The stand of a gantry robot has two uprights, each 150 mm square, and behind each a floor-level leg 150 mm wide; this part braces one upright to its leg, and 120 are needed a year. Measured from the upright's middle and the floor, the upright's rear face lies 75 mm back and runs up to 1,150 mm, where a head rail continues the same face to 1,300 mm, while the leg's top lies at 250 mm and runs from 75 to 830 mm back. When both robot arms brake hard together the brace sees up to 17 kN, pull or push, and it must stay within the leg's width.

A 17 kN load along a straight line calls for a plain tube. I take 150 × 80 mm hollow section in S235 with a 2.5 mm wall: 17,000 N / 1,109 mm² = 15 MPa. The 80 mm side lies across the leg, so the strut fits its 150 mm width.

Leaning 35 degrees from the vertical, its centre line starts 690 mm back on the leg and meets the upright's face at 1,128 mm. The foot covers 598 to 782 mm, inside the leg's end. The upper end covers 997 to 1,259 mm, so it can be welded to both upright and head rail and ties that joint too.

Each end is one straight saw cut, 35 degrees off square at the foot and 55 at the top. The centre line is 1,072 mm long. There are no holes; the strut is welded all round and painted with the stand.

CAD program (FreeCAD, mm):

```python
"""Strut.

Origin: the middle of the foot's cut, 690 mm behind the upright's middle and 250 mm above the floor.
X runs up the centre line to the upright, Y points back and up, and Z lies across the leg.
"""

import math

import FreeCAD as App
import Part
from FreeCAD import Vector


def sin(degrees):
    return math.sin(math.radians(degrees))


def tan(degrees):
    return math.tan(math.radians(degrees))


BASE_W = 80
COLUMN = 150
BRACING_WALL = 2.5
BRACE_LEAN = 35
STRUT_FOOT = 690
STRUT = (COLUMN, BASE_W, BRACING_WALL, (STRUT_FOOT - COLUMN / 2) / sin(BRACE_LEAN), -BRACE_LEAN, 90 - BRACE_LEAN)
w, h, wall, length, start, end = STRUT  # start, end: mitres


def rounded_bar(width, height, radius):
    """A bar along X, centred on the X axis, with its long edges rounded."""
    bar = Part.makeBox(length + 2 * w, width, height, Vector(-w, -width / 2, -height / 2))
    return bar.makeFillet(radius, [e for e in bar.Edges if e.BoundBox.XLength > length])


piece = rounded_bar(w, h, 2 * wall).cut(rounded_bar(w - 2 * wall, h - 2 * wall, wall))

# Side view between the two mitres, taller and wider than the tube
side = Part.makePolygon([
    Vector(-w * tan(start), -w, -h),
    Vector(length - w * tan(end), -w, -h),
    Vector(length + w * tan(end), w, -h),
    Vector(w * tan(start), w, -h),
    Vector(-w * tan(start), -w, -h),
])
piece = piece.common(Part.Face(side).extrude(Vector(0, 0, 2 * h)))

result = piece
Part.show(result)
```
